This is the floor of a survey drone's frame, under a second plate 36 mm above; 50 a year, dry use, and each of four arms lifts 43 N at 240 mm from its pivot. In mm from the centre, x right as seen from the front, y aft, mirrored in x except the 5 mm grommet, it takes M4 pivots (54.7,-208.8) and (107.5,119.3); M4 thumb screws from below with 90° cones 7.1 wide, swinging 26.3 from the front pivot, -51.4° to 28.6°, and 31 from the rear, 223° to 268°; M3 rail screws (72,-130), (72,-90), (72,8), (72,82), (16,-226), (31.2,-196.2), (61.6,-136.5); spacers (0,88), (30,140), (30,236); leg bolts at x 38 and 72, y -49.5 and -30.5; gimbal bolts (6,-214), (38.5,-162); circuit board (47,-57), (47,-3); battery socket (20,236); M6 aerials (82,58); 10 mm stop button (0,201); grommet necks, 10 mm (0,-184), 5 mm (2,17); switch leads (55,-40). Gimbal bolts and the leg bolts at x 38 need threads here.

The plate mostly locates things, and the rails above it take the bending, so 2 mm phenolic laminate is enough. It is cheap, doesn't conduct under soldered power leads, and can be routed in one flat piece.

The outline follows the loads: 249 mm wide at the rear pivots, 154 mm at the waist and 84 mm at the tail. Each thumb screw gets an arc slot 4.5 mm wide, whose ends also stop the fold. At both ends a 90° seat, 7.1 mm wide and 1.3 mm deep where it meets the slot, is cut from below. The screw's cone centres there, so the arm has no play in flight or when stowed.

The gimbal bolts and inner leg bolts get 4.2 mm holes for knurled nuts that cut into the laminate, so both units come off from below with the frame closed. Ordinary M3 holes are 3.4 mm. Pivot holes are only 4.1 mm, because they set where the arms stand. Two small windows pass the switch leads, and there is a larger one at y = 112.

The model, in build123d:

```python
"""Bottom plate. The arc slots take the arms' lock screws, and end the folds."""

import math
from build123d import *

BOTTOM = (Align.CENTER, Align.CENTER, Align.MIN)
CLEAR = {2: 2.4, 3: 3.4, 4: 4.5, 6: 6.6}


def polar(r, degrees, about=(0, 0)):
    return about[0] + r * math.cos(math.radians(degrees)), about[1] + r * math.sin(math.radians(degrees))


def both_sides(points):
    return [(side * x, *rest) for x, *rest in points for side in (1, -1)]


ROTOR_XY = 283
ARM_LENGTH = 240
FRONT_SWEEP, REAR_SWEEP, FRONT_FOLD, REAR_FOLD = 18, 43, 80, 45
ARMS = {"front right": ((1, -1), -FRONT_SWEEP, FRONT_FOLD), "rear right": ((1, 1), REAR_SWEEP, REAR_FOLD),
        "rear left": ((-1, 1), 180 - REAR_SWEEP, -REAR_FOLD), "front left": ((-1, -1), 180 + FRONT_SWEEP, -FRONT_FOLD)}
PIVOTS = [polar(-ARM_LENGTH, heading, (sx * ROTOR_XY, sy * ROTOR_XY)) for (sx, sy), heading, _ in ARMS.values()]
PLATE_T = 2
PLATE_WAIST = [(77, -140, 40), (77, 25, 30), (119, 80, 15), (125, 122, 10), (110, 137, 10), (62, 140, 25), (42, 170, 30), (42, 248, 10)]
BOTTOM_NOSE = [(48, -247, 12), (80, -238, 14), (90, -212, 30), (86, -186, 14), (72, -170, 20)]
TAIL_Y = PLATE_WAIST[-1][1]
TRAY_POSTS = [(0, 88), *both_sides([(30, 140), (30, 236)])]
RAIL_X = 72
RAIL_SCREW_YS = (-130, -90, 8, 82)
NOSE_RAIL_AT, NOSE_RAIL_SPLAY, NOSE_RAIL_PITCH = (16, -226), 27, 33.5
NOSE_RAIL_POSTS = [k * NOSE_RAIL_PITCH for k in range(4)]
NOSE_RAIL_SCREWS = [*NOSE_RAIL_POSTS[:2], NOSE_RAIL_POSTS[3]]  # the third post stands over the gimbal box's wall
RAIL_HOLES = both_sides([(RAIL_X, y) for y in RAIL_SCREW_YS] + [polar(s, 90 - NOSE_RAIL_SPLAY, NOSE_RAIL_AT) for s in NOSE_RAIL_SCREWS])
PIVOT_HOLE, BROACHED_HOLE, LEAD_GROMMET, WHIP_GROMMET = 4.1, 4.2, (6, 10, 14), (2.2, 5, 8)  # grommets: bore, neck, outside
BOTTOM_WINDOWS = [(0, 112, 44, 24), *both_sides([(55, -40, 16, 13)])]  # (x, y, width, length)
WINDOW_R = 6
POWER_BOARD_Y = -30
POWER_BOARD_HOLES = [(x, y) for x in (-47, 47) for y in (-27, 27)]
SOCKET_BODY = (32, 24, 16)
SOCKET_SCREWS = both_sides([(20, 0)])
SOCKET_Y = TAIL_Y - SOCKET_BODY[1] / 2
STOP_Y = 201
STOP_BUSH = 10
WHIP_AT = (2, 17)
AERIAL_AT = (82, 58)
REAR_LOCK = (-31, 0)
FRONT_LOCK = (22, 14.5)
LOCK_D = 4
LOCK_SEAT = 7.1
LEG_X = 53
LEG_Y = -40
RETRACT_BOLT_YS = (-9.5, 9.5)
INNER_BOLT_X = -15
OUTER_BOLT_X = RAIL_X - LEG_X
PAN_Y = -172
BOX_SCREWS = both_sides([(6, -42), (38.5, 10)])


def rounded_outline(corners):
    """A closed outline from (x, y, corner radius)."""
    with BuildSketch() as outline:
        with BuildLine():
            Polyline([c[:2] for c in corners], close=True)
        make_face()
        for x, y, r in corners:
            if r:
                fillet(outline.vertices().sort_by_distance((x, y, 0))[0], r)
    return outline.sketch


def arc_slot(centre, radius, start, end, width):
    with BuildSketch() as slot:
        SlotArc(Edge.make_three_point_arc(*(polar(radius, a, centre) for a in (start, (start + end) / 2, end))), width)
    return slot.sketch


def plate_outline(nose, windows):
    half = nose + PLATE_WAIST
    blank = rounded_outline(half + [(-x, y, r) for x, y, r in half[::-1]])
    with BuildSketch() as plate:
        add(blank)
        for x, y, width, length in windows:
            with Locations((x, y)):
                RectangleRounded(width, length, WINDOW_R, mode=Mode.SUBTRACT)
        with Locations(*PIVOTS):
            Circle(PIVOT_HOLE / 2, mode=Mode.SUBTRACT)
        with Locations(WHIP_AT):
            Circle(WHIP_GROMMET[1] / 2, mode=Mode.SUBTRACT)
        with Locations(*TRAY_POSTS, *RAIL_HOLES):
            Circle(CLEAR[3] / 2, mode=Mode.SUBTRACT)
    return plate.sketch


INNER_HOLES, OUTER_HOLES = (both_sides([(LEG_X + x, LEG_Y + y) for y in RETRACT_BOLT_YS]) for x in (INNER_BOLT_X, OUTER_BOLT_X))
BOX_HOLES = [(x, PAN_Y + y) for x, y in BOX_SCREWS]
BOARD_HOLES = [(x, POWER_BOARD_Y + y) for x, y in POWER_BOARD_HOLES]
GIMBAL_LEAD_AT = (0, PAN_Y - 12)
SOCKET_HOLES = [(x, SOCKET_Y + y) for x, y in SOCKET_SCREWS]
LOCKS = {name: REAR_LOCK if end > 0 else (FRONT_LOCK[0], -side * FRONT_LOCK[1]) for name, ((side, end), _, _) in ARMS.items()}
LOCK_ARCS = [(pivot, math.hypot(x, y), *(heading + math.degrees(math.atan2(y, x)) + turn for turn in (0, fold))) for pivot, (x, y), (_, heading, fold) in zip(PIVOTS, LOCKS.values(), ARMS.values())]
LOCK_SEATS = [polar(radius, angle, pivot) for pivot, radius, *angles in LOCK_ARCS for angle in angles]

slots = [arc_slot(*arc, CLEAR[LOCK_D]) for arc in LOCK_ARCS]
outline = plate_outline(BOTTOM_NOSE, BOTTOM_WINDOWS)
with BuildPart() as plate:
    with BuildSketch():
        add(outline)
        add(slots, mode=Mode.SUBTRACT)
        with Locations(*OUTER_HOLES, *BOARD_HOLES, *SOCKET_HOLES):
            Circle(CLEAR[3] / 2, mode=Mode.SUBTRACT)
        with Locations(*INNER_HOLES, *BOX_HOLES):
            Circle(BROACHED_HOLE / 2, mode=Mode.SUBTRACT)
        with Locations(*both_sides([AERIAL_AT])):
            Circle(CLEAR[6] / 2, mode=Mode.SUBTRACT)
        with Locations(GIMBAL_LEAD_AT):
            Circle(LEAD_GROMMET[1] / 2, mode=Mode.SUBTRACT)
        with Locations((0, STOP_Y)):
            Circle(STOP_BUSH / 2 + 0.1, mode=Mode.SUBTRACT)
    extrude(amount=PLATE_T)
    with Locations(*LOCK_SEATS):
        Cone(LOCK_SEAT / 2, LOCK_D / 2, (LOCK_SEAT - LOCK_D) / 2, align=BOTTOM, mode=Mode.SUBTRACT)

result = plate.part
```
